A panel clamp needs a replaceable pin that locates a 20 mm hole and lets a clamping hook work inside it. It sits on the clamp's flat top face, 50 mm wide and reaching at least 42.5 mm each way from the pin's axis; heights count from that face. The face has four M5 threads on 65 x 30 mm, two 6 mm dowels 35 mm apart in one screw row, and two 5 mm spring pins 35 mm apart in the other. The hook is 10 mm thick: closed, it reaches 16 mm sideways at 23 to 41 mm; open, its crest stands at 53.5 mm. Panels lie with their top about 23.7 mm up, arrive up to 4 mm off centre and wear the pin. Fitters must be able to force off a stuck pin and lift it over the closed hook. 600 are needed a year.

Pin and plate are one piece, so no joint can shift the locating diameter. A solid block would be 340 cm³ for about 40 cm³ of part, so it is investment cast and then machined. 16MnCr5 takes a hard case against the panels over a tough core.

The foot is ground to 20 g6, 0.007 to 0.020 mm under size, so that a 20 mm hole slips over it. It stays cylindrical up to 25 mm, just above the panel. From there it tapers to a 5 mm tip radius at 80 mm, which leaves 5 mm all round for a panel that arrives off centre. A 0.7 mm root radius keeps the corner from cracking in the quench.

The 10.2 mm slot runs right across the pin. Its round end begins at 54.4 mm, above the open hook's crest. In the 10 mm plate the slot is 46 mm long, so the pin lifts off over the hook's 16 mm reach. Two M6 threads take jacking screws. The cost of the slot is cheeks only 2 mm thick near its top. They harden from both faces, so the case may be at most 0.5 mm deep, which leaves 1 mm of tough core; a 0.8 mm case would leave 0.4 mm, and a knock from a panel could snap them.

The part in FreeCAD (millimetres):

```python
"""Centering pin."""

from math import acos, atan2, cos, hypot, pi, sin

import FreeCAD as App
import Part
from FreeCAD import Vector

WIDTH = 50
LEAD_IN = 0.3
DOWEL_D = 6
PLATE_L, PLATE_T = 85, 10
PIN_D, PIN_FOOT, PIN_H, TIP_R = 20, 25, 80, 5
SLOT_W, SLOT_L, SLOT_TOP = 10.2, 46, 59.5
PLATE_SCREW_X, PLATE_DOWEL_X, PLATE_ROW, PLATE_SINK = 32.5, 17.5, 15, 6
SPRING_PIN_D = 5
PIN_ROOT_R = 0.7  # a sharp root would crack in the quench
PRESS = 0.02
CLEARANCE = {5: 5.5}
COUNTERBORE = {5: 10}
UP = Vector(0, 0, 1)


def drilled(at, d, depth):
    return Part.makeCylinder(d / 2, depth, at, UP)


def sunk(at, d, depth):
    return Part.makeCylinder(d / 2, depth, at, -UP)


def reamed(at, d, depth):
    lead_in = Part.makeCone(d / 2 + LEAD_IN, d / 2, LEAD_IN, at, UP)
    return drilled(at, d, depth).fuse(lead_in)


def obround(start, end, width, normal):
    along = (end - start).normalize() * (width / 2)
    side = along.cross(normal)
    outline = [
        Part.LineSegment(start + side, end + side),
        Part.Arc(end + side, end + along, end - side),
        Part.LineSegment(end - side, start - side),
        Part.Arc(start - side, start - along, start + side),
    ]
    return Part.Face(Part.Wire([c.toShape() for c in outline]))


def rim(shape, d, z):
    return [
        e for e in shape.Edges
        if not e.Degenerated
        and isinstance(e.Curve, Part.Circle)
        and abs(2 * e.Curve.Radius - d) < 1e-3
        and (e.Curve.Center - Vector(0, 0, z)).Length < 1e-3
    ]


def tip_point(angle):
    return Vector(TIP_R * cos(angle), 0, PIN_H - TIP_R + TIP_R * sin(angle))


def pin_body():
    # angle at which the taper runs into the tip
    rise = PIN_H - TIP_R - PIN_FOOT
    lean = acos(TIP_R / hypot(PIN_D / 2, rise)) - atan2(rise, PIN_D / 2)
    top = Vector(0, 0, PIN_H)
    sides = Part.makePolygon([
        top,
        Vector(0, 0, PLATE_T),
        Vector(PIN_D / 2, 0, PLATE_T),
        Vector(PIN_D / 2, 0, PIN_FOOT),
        tip_point(lean),
    ])
    tip = Part.Arc(tip_point(lean), tip_point((lean + pi / 2) / 2), top).toShape()
    profile = Part.Face(Part.Wire(sides.Edges + [tip]))
    return profile.revolve(Vector(0, 0, 0), UP, 360)


def pin_holes():
    holes = []
    for end in (-1, 1):
        for y in (-PLATE_ROW, PLATE_ROW):
            holes.append(drilled(Vector(end * PLATE_SCREW_X, y, 0), CLEARANCE[5], PLATE_T + 0.5))
            holes.append(sunk(Vector(end * PLATE_SCREW_X, y, PLATE_T), COUNTERBORE[5], PLATE_SINK))
        holes.append(drilled(Vector(end * PLATE_SCREW_X, 0, 0), 6, PLATE_T + 2.5))  # M6
        holes.append(drilled(Vector(end * PLATE_DOWEL_X, -PLATE_ROW, 0), SPRING_PIN_D, PLATE_T + 0.5))  # 5 H11
        holes.append(reamed(Vector(end * PLATE_DOWEL_X, PLATE_ROW, 0), DOWEL_D + PRESS / 2, PLATE_T + 1))  # 6 H7
    return holes


pin = Part.makeBox(PLATE_L, WIDTH, PLATE_T, Vector(-PLATE_L / 2, -WIDTH / 2, 0))
pin = pin.fuse(pin_body()).removeSplitter()
pin = pin.makeFillet(PIN_ROOT_R, rim(pin, PIN_D, PLATE_T))

reach = (SLOT_L - SLOT_W) / 2
plate_slot = obround(Vector(-reach, 0, 0), Vector(reach, 0, 0), SLOT_W, UP)
pin = pin.cut(plate_slot.extrude(Vector(0, 0, PLATE_T)))

side_x = PIN_D / 2 + 1
pin_slot = obround(Vector(-side_x, 0, 0), Vector(-side_x, 0, SLOT_TOP - SLOT_W / 2), SLOT_W, Vector(1, 0, 0))
pin = pin.cut(pin_slot.extrude(Vector(2 * side_x, 0, 0)))

for hole in pin_holes():
    pin = pin.cut(hole)

result = pin.removeSplitter()
Part.show(result)
```
